Each side of a router's gantry has a drive housing with a stepper motor inside that runs hot. Its front has to let air through, and comes off when the belt is changed.

Heights are from the floor, widths from the middle. The housing is 400 wide, from 673 to 868 high, with its lower corners cut by 30 x 30. Four lugs with M5 threads lie in one plane: 45 out at 858 high, and 130 out at 685. The housing's rim touches that plane along the bottom. At the ends it falls back, by 10.5 at 703 high and by 30 at the top corners.

The nearest exposed turning part is 220 behind the lugs' plane. Fingers must not reach it. Wood dust is all around, and operators see this part first. 600 a year.

The rim is not flat, so the face needs facets. I keep the middle in the lugs' plane and let two side facets fall back to the rim. The creases run from the cut corners at the bottom to 70 either side of the middle at the top. Each is a bend of about 14.5 degrees. Laser-cut 1.9 mm DC01 takes both bends on a brake, and the creases keep the sheet from drumming.

Air passes through 38 holes of 14 mm, 58 cm² in all, in staggered rows. I leave out every hole that would come near a crease, since bending would pull it oval. A finger fits a 14 mm hole, and for round openings of that size ISO 13857 asks for 120 to the hazard. Here there are 220.

Four 6.6 holes for the M5 screws let the face settle on the rim.

CAD program (build123d, mm):

```python
"""Housing face, as on the machine's left side. x runs along the housing from its middle, z up from the floor, y outward from the machine's middle:
the lugs' plane lies at y = 1013.1, and the front of the face at 1015."""

import math
from build123d import *

DOOR_SHEET, SHEET, HEAVY_SHEET, SHELL = 1.21, 1.9, 3.04, 4.76
BEND_RADIUS = {DOOR_SHEET: 1.5, SHEET: 2.5, HEAVY_SHEET: 3.5, SHELL: 6}
CLEAR = {3: 3.4, 4: 4.5, 5: 5.5, 6: 6.6, 8: 9, 10: 11, 12: 13.5}
SIDES = (1, -1)  # left, right
LEFT = (0, 1, 0)
RIGHT = (0, -1, 0)
REAR = (1, 0, 0)
HANGING = (Align.CENTER, Align.CENTER, Align.MAX)
UPRIGHT_HALF = 198
UPRIGHT_BOTTOM = 675
HOUSING_HALF, HOUSING_Z, HOUSING_CHAMFER = UPRIGHT_HALF + SHEET, (UPRIGHT_BOTTOM - 2, 868), 30
HOUSING_OUT = 1015
HOUSING_CORNER = 985
HOUSING_CREASE = 70
VENT_Z, VENT_PITCH, VENT_ROW, VENT_ROWS, VENT_D = 778, 32, 20, (5, 6, 7, 6, 7, 6, 5), 14
FACE_LUG = 20  # the side of each square lug, which has its screw in the middle


def spot(point, way, x_dir=None):
    """A place whose z points along way: for a screw, the seat of its head."""
    return Plane(point, x_dir=x_dir, z_dir=way).location


def row(count, pitch, middle=0):
    return [middle + (k - (count - 1) / 2) * pitch for k in range(count)]


def holes(spots, d, depth):
    """Holes that run from each spot into the work."""
    with Locations(*spots):
        Cylinder(d / 2, depth, align=HANGING, mode=Mode.SUBTRACT)


def fold(faces, thickness, inward):
    """Folded sheet from the corners of its outer faces. Each face is bent from the first earlier one that it meets;
    faces that meet elsewhere stand back to an open seam. inward: where the metal of the first face lies."""
    radius = BEND_RADIUS[thickness]
    rings = [[Vector(p) for p in face] for face in faces]
    sides = lambda ring: list(zip(ring, ring[1:] + ring[:1]))
    normal = lambda ring: sum((a.cross(b) for a, b in sides(ring)), Vector()).normalized()

    def shared(one, other):
        for i, (a, b) in enumerate(sides(one)):
            way = (b - a).normalized()
            for j, (c, d) in enumerate(sides(other)):
                low, high = sorted((p - a).dot(way) for p in (c, d))
                if max((p - a).cross(way).length for p in (c, d)) < 0.01 and min(high, (b - a).length) - max(low, 0) > 1:
                    return i, j, way, (d - c).dot(way) > 0

    if normal(rings[0]).dot(Vector(inward)) > 0:
        rings[0].reverse()
    set_back, bends = [[0] * len(ring) for ring in rings], []
    for k, ring in enumerate(rings):
        for count, m in enumerate(m for m in range(k) if shared(rings[m], ring)):
            if count == 0 and shared(rings[m], ring)[3]:
                ring.reverse()
            i, j, way, _ = shared(rings[m], ring)
            angle = normal(rings[m]).get_angle(normal(ring))
            convex = normal(rings[m]).cross(normal(ring)).dot(way) > 0
            half = math.tan(math.radians(angle / 2))
            set_back[m][i] = set_back[k][j] = thickness * half + 0.3 if count else (radius + thickness * convex) * half
            if count == 0:
                bends.append((m, i, k, j, way, angle, convex))
    flats = []
    for ring, back in zip(rings, set_back):
        ins = [normal(ring).cross((b - a).normalized()) for a, b in sides(ring)]
        cosines = [ins[i - 1].dot(ins[i]) for i in range(len(ring))]
        flats.append([p + (ins[i - 1] * (back[i - 1] - c * back[i]) + ins[i] * (back[i] - c * back[i - 1])) / (1 - c * c) for i, (p, c) in enumerate(zip(ring, cosines))])
    solids = [Solid.extrude(Face(Wire.make_polygon(flat)), normal(ring) * -thickness) for flat, ring in zip(flats, rings)]
    for m, i, k, j, way, angle, convex in bends:
        (a, b), (c, d), into = sides(flats[m])[i], sides(flats[k])[j], normal(rings[m]) * -1
        start, end = a + way * max(0, (d - a).dot(way)), a + way * min((b - a).length, (c - a).dot(way))
        section = Face(Wire.make_polygon([start, end, end + into * thickness, start + into * thickness]))
        axis = Axis(start + into * (radius + thickness), way) if convex else Axis(start - into * radius, way * -1)
        solids.append(Solid.revolve(section, angle, axis))
    add(solids)


def facet_y(x, z):
    """y of the drive housing's slanted outer facet."""
    crease = HOUSING_CREASE + (HOUSING_HALF - HOUSING_CHAMFER - HOUSING_CREASE) * (HOUSING_Z[1] - z) / (HOUSING_Z[1] - HOUSING_Z[0])
    return HOUSING_OUT - (HOUSING_OUT - HOUSING_CORNER) * (abs(x) - crease) / (HOUSING_HALF - HOUSING_CREASE)


FACE_SCREWS = [spot((k * x, HOUSING_OUT, z), LEFT, REAR) for x, z in ((45, HOUSING_Z[1] - FACE_LUG / 2), (130, HOUSING_Z[0] + SHEET + FACE_LUG / 2)) for k in SIDES]

creases = [[(k * (HOUSING_HALF - HOUSING_CHAMFER), HOUSING_OUT, HOUSING_Z[0]), (k * HOUSING_CREASE, HOUSING_OUT, HOUSING_Z[1])] for k in SIDES]
corners = [[(k * HOUSING_HALF, facet_y(HOUSING_HALF, z), z) for z in (HOUSING_Z[1], HOUSING_Z[0] + HOUSING_CHAMFER)] for k in SIDES]
with BuildPart() as face:
    fold([creases[0] + creases[1][::-1], *[crease + corner for crease, corner in zip(creases, corners)]], SHEET, RIGHT)
    holes([spot((x, HOUSING_OUT, z), LEFT) for z, count in zip(row(len(VENT_ROWS), -VENT_ROW, VENT_Z), VENT_ROWS) for x in row(count, VENT_PITCH)
           if facet_y(abs(x) + VENT_D + 6, z) > HOUSING_OUT], VENT_D, SHEET)
    holes(FACE_SCREWS, CLEAR[6], SHEET)

result = face.part
```
